- Middle stage of a toy clockwork that speeds up 4:1 and then 3:1.
- Datum: the left plate's inner face, measured along the shaft. The right plate's inner face is at 13.0 mm.
- Driver: steel wheel, 48 teeth, module 0.5, profile shift -0.3, from 8.0 to 8.8 mm, centre distance 15 mm.
- Driven: nylon pinion, 12 teeth, shift +0.3, from 9.35 to 12.15 mm, centre distance 12 mm. It floats 0.15 mm each way.
- On the driven pinion's axis, a disc of 7.3 mm radius ends at 9.35 mm.
- Shaft: 2 mm steel wire, knurled. It turns in both plates.
- Torque from the driver: 9 N mm at most. Speed: about 75 rpm.
- 30,000 a year, to run for the toy's life with one drop of oil.

The ratios call for a 12-tooth pinion and a 36-tooth wheel on one shaft. Moulded together in acetal, they stay concentric, and the torque never passes through the press fit. The bore of 1.95 mm only has to keep the gear in place on its 2 mm shaft.

The pinion runs from 7.2 to 10.0 mm and covers the steel wheel with room on both sides. The wheel, 10.0 to 11.6 mm, stays on the nylon pinion at both ends of the float and clear of the disc. Profile shifts of +0.3 and -0.3 match the mating gears and thicken the small pinion's teeth.

The driver bears on only 0.8 mm of tooth: 9 / 3 = 3 N, or about 3 / (0.8 × 0.5 × 0.3) = 25 MPa, which acetal carries.

Hubs on both sides reach to 0.2 mm from the plates and set the end float, so no spacers are needed.

The part in CadQuery (millimetres):

```python
"""Second gear. z runs along the shaft toward the right plate; the left plate's inner face, the brief's datum, is at z = -5."""

import math
import cadquery as cq

PLATE = 0.5  # motor plates
WIRE = 2
PRESS_BORE = WIRE - 0.05
CASE_LEFT = -5.5
CASE_RIGHT = 8.5
MODULE, BACKLASH, SHIFT = 0.5, 0.07, 0.3
SECOND_TEETH = 36
PINION_TEETH = 12
GEAR_HUB, HUB_SEAT, END_FLOAT, DRAFT = 3.8, 2, 0.2, 0.012
SECOND_Y = 5
SECOND_W = 1.6
PINION_W = 2.8


def polar(r, angle, centre=(0, 0)):
    return centre[0] + r * math.cos(math.radians(angle)), centre[1] + r * math.sin(math.radians(angle))


def gear_outline(teeth, shift, dedendum=1.25):
    """Involute teeth of 20 degrees; one of them lies on +x."""
    pitch, pressure = MODULE * teeth / 2, math.radians(20)
    base, root, tip = pitch * math.cos(pressure), pitch + MODULE * (shift - dedendum), pitch + MODULE * (shift + 1)
    middle = (base + tip) / 2

    def half(r):
        a = math.acos(min(base / r, 1))
        return math.degrees((MODULE * (math.pi / 2 + 2 * shift * math.tan(pressure)) - BACKLASH) / (2 * pitch) + math.tan(pressure) - pressure - math.tan(a) + a)

    outline = cq.Workplane("XY", origin=(0, 0, SECOND_Y)).moveTo(*polar(base, -half(base)))
    for k in range(teeth):
        at = 360 * k / teeth
        following = at + 360 / teeth - half(base)
        outline = (
            outline.threePointArc(polar(middle, at - half(middle)), polar(tip, at - half(tip)))
            .lineTo(*polar(tip, at + half(tip)))
            .threePointArc(polar(middle, at + half(middle)), polar(base, at + half(base)))
            .lineTo(*polar(root, at + half(base)))
            .lineTo(*polar(root, following))
            .lineTo(*polar(base, following))
        )
    return outline.close()


def gear_hub(start, end):
    """A drafted hub from a gear's face outward. Beyond its seat the bore is relieved, and leads the shaft in."""
    length, bore = abs(end - start), PRESS_BORE / 2
    seat = min(length - 0.3, HUB_SEAT)
    profile = ((0, 0), (GEAR_HUB / 2 + length * DRAFT, 0), (GEAR_HUB / 2, length), (bore + 0.1 + length * DRAFT, length), (bore + 0.1, seat + 0.2), (bore - 0.1, seat), (0, seat))
    return (
        cq.Workplane("XZ")
        .polyline([(r, start + math.copysign(h, end - start)) for r, h in profile])
        .close()
        .revolve(360, (0, 0), (0, 1))
    )


INSIDE = (CASE_LEFT + PLATE, CASE_RIGHT - PLATE)

result = (
    gear_outline(SECOND_TEETH, -SHIFT)
    .extrude(SECOND_W)
    .union(gear_outline(PINION_TEETH, SHIFT).extrude(-PINION_W))
    .union(gear_hub(SECOND_Y - PINION_W, INSIDE[0] + END_FLOAT))
    .union(gear_hub(SECOND_Y + SECOND_W, INSIDE[1] - END_FLOAT))
    .cut(cq.Workplane("XY").circle(PRESS_BORE / 2).extrude(20, both=True))
)
```
